- Job: hold a van's plastic side skirt and wheel-arch liner out from the chassis, at eight places.
- Datum: the van's centreline and the road.
- Inner neighbour: the flat outer side of a steel frame rail, 425 mm from the centreline, 590 to 690 mm above the road, 3 mm wall.
- Outer neighbour: a hanger of 2 mm steel, an upright channel open toward the rail. Its web's inner face is 730 mm from the centreline. It is 66 mm wide inside and ends 685 mm above the road.
- Load: 5 kg of skirt, liner and hanger at the outer end, with 3 g shocks, so 150 N.
- One of the eight also carries a controller and its plate, 1.2 kg, on its front face, 135 mm from the rail.
- Environment: road spray and salt.
- Number: 4,000 a year.

The gap from rail to hanger is 730 - 425 = 305 mm, and that is the length. What fills it is a short cantilever with 150 N at its tip, or 46 N m at the rail.

I use square S355 tube, 30 x 30 x 2 mm, sawn square at both ends. It needs no holes or folds, so a stop on the saw sets its only dimension. Its section modulus is about 1.8 cm³, which gives 25 MPa at the root, or 28 MPa with the controller, and the tip sinks about 0.25 mm. Strength is not the question. The 2 mm wall is there to weld soundly to a 3 mm rail and a 2 mm hanger.

The 30 mm width fits inside the 66 mm channel with room to shift it sideways. At six of the eight places it stands 15 mm off the channel's middle, which leaves 3 mm on one side, too narrow for a torch. There the outer end is welded on its other three sides, which is ample for 150 N. Both ends are closed by the parts they are welded to. Paint goes on after welding, and then cavity wax is sprayed into the 3 mm gaps, to keep salt water out of the unwelded seams.

The model, in CadQuery:

```python
"""Outrigger. The origin is the tube's middle, 577.5 mm from the van's centreline and 669 mm above the road; y runs outward."""

import cadquery as cq

RAIL_Y = 400
RAIL_W = 50
RAIL_OUT = RAIL_Y + RAIL_W / 2
TUBE_WALL = 2
STAY_T = 2
BOX_Y = 750
COVER_T = 3
PAD_T = 15
HANGER_Y = BOX_Y - COVER_T - PAD_T


def tube(plane, w, h, wall_t, length, r=None):
    """Rectangular tube about the origin, along the plane's normal."""
    r = r or 2 * wall_t
    outer = cq.Sketch().rect(w, h).vertices().fillet(r)
    inner = cq.Sketch().rect(w - 2 * wall_t, h - 2 * wall_t).vertices().fillet(r - wall_t)
    bore = cq.Workplane(plane).placeSketch(inner).extrude(length / 2, both=True)
    return cq.Workplane(plane).placeSketch(outer).extrude(length / 2, both=True).cut(bore)


outrigger = tube("ZX", 30, 30, TUBE_WALL, HANGER_Y - STAY_T - RAIL_OUT)

result = outrigger
```
